This gear turns the hollow input sleeve of a robot's waist reducer, and a cable tube 100 mm across passes up through it. Measured up from the sleeve's flat end face, the sleeve has a spigot 110 mm across and 6 mm high and metal for threads out to 190 mm across; a ball bearing 130 x 165 x 18, which steadies the gear in the housing, starts at 32 mm; and the housing leaves a chamber 152 mm in radius with its roof at 34 mm. The driving pinion has 28 spur teeth of module 2.5 and 20°, 32 mm wide from -2 to 30 mm, with its axis 175 mm away; the gear carries 100 N m steadily and 260 N m at peak, reversing, in grease, and 120 are needed a year.

Pinion and centre distance fix 112 teeth: 2.5 x (28 + 112) / 2 = 175 mm. I make them 28 mm wide, so the pinion overlaps by 2 mm on each side.

At peak the teeth carry 260 / 0.14 = 1,860 N. The flank pressure is about 475 x √(1,860 x 1.25 / (28 x 70)) = 520 MPa before any allowance for shock. 42CrMo4 at 30 HRC lasts at about 650, so no case hardening is needed. The ring is bought heat-treated, turned and ground at its seats, and the teeth are hobbed last, true to the bore; no quench follows to move them.

A 110 mm bore centres the gear on the spigot. Six M8 on a 166 mm circle hold it by friction, with their heads sunk 13 mm, which keeps them under the roof. A hub rises to 50 mm and carries the bearing on a 130 mm seat, above a shoulder at 32 mm.

CAD program (CadQuery, mm):

```python
"""Centre gear."""

import math
import cadquery as cq

FIT = 0.04  # a pilot's clearance, and the interference of a dowel, bush or bearing
CLEARANCE = {3: 3.4, 4: 4.5, 5: 5.5, 6: 6.6, 8: 9, 10: 11, 12: 13.5, 16: 17.5, 20: 22}
MODULE = 2.5
GEAR_TEETH = 112
BACKLASH = 0.1
GEAR_Z, GEAR_W, GEAR_WEB, GEAR_BORE, GEAR_PCD = 97, 28, 15, 110, 166
GEAR_BEARING = (130, 165, 18)
GEAR_BEARING_Z = 129


def polar(r, angle):
    return cq.Vector(r * math.cos(math.radians(angle)), r * math.sin(math.radians(angle)), 0)


GEAR_SHOULDER = GEAR_BEARING_Z - GEAR_Z
GEAR_HUB = (GEAR_BEARING[0] + FIT) / 2


def gear_outline(teeth):
    """Involute spur teeth, 20 degrees; a gap is centred on +x."""
    pitch = MODULE * teeth / 2
    base, tip, root = pitch * math.cos(math.radians(20)), pitch + MODULE, pitch - 1.25 * MODULE
    foot = max(base, root + 0.25 * MODULE)

    def roll(r):
        a = math.acos(min(base / r, 1))
        return math.degrees(math.tan(a) - a)

    def half(r):
        return math.degrees((math.pi * MODULE / 2 - BACKLASH) / (2 * pitch)) + roll(pitch) - roll(r)

    low_half = half(foot) + math.degrees(0.2 * MODULE / root)
    edges = []
    for k in range(teeth):
        middle = 360 * (k + 0.5) / teeth
        sides = [[polar(r, middle + way * half(r)) for r in (foot, (foot + tip) / 2, tip)] for way in (-1, 1)]
        low = [polar(root, middle + way * low_half) for way in (-1, 1)]
        after = polar(root, middle + 360 / teeth - low_half)
        edges += [
            cq.Edge.makeLine(low[0], sides[0][0]),
            cq.Edge.makeThreePointArc(*sides[0]),
            cq.Edge.makeLine(sides[0][2], sides[1][2]),
            cq.Edge.makeThreePointArc(*sides[1][::-1]),
            cq.Edge.makeLine(sides[1][0], low[1]),
            cq.Edge.makeLine(low[1], after),
        ]
    return cq.Wire.assembleEdges(edges)


def make_centre_gear():
    # toothed disc with its counterbored bolt holes
    gear = (
        cq.Workplane("XY")
        .add(gear_outline(GEAR_TEETH))
        .toPending()
        .extrude(GEAR_W)
        .faces(">Z")
        .workplane()
        .polarArray(GEAR_PCD / 2, 0, 360, 6)
        .cboreHole(CLEARANCE[8], 15, GEAR_W - GEAR_WEB)
    )
    # bearing shoulder and hub
    gear = (
        gear.faces(">Z")
        .workplane()
        .circle(GEAR_BEARING[0] / 2 + 5)
        .extrude(GEAR_SHOULDER - GEAR_W)
        .faces(">Z")
        .workplane()
        .circle(GEAR_HUB)
        .extrude(GEAR_BEARING[2])
        .faces(">Z")
        .edges()
        .chamfer(1)
    )
    # bore, chamfered at the bottom
    return gear.faces("<Z").workplane().cskHole(GEAR_BORE, GEAR_BORE + 2, 90)


result = make_centre_gear()
```
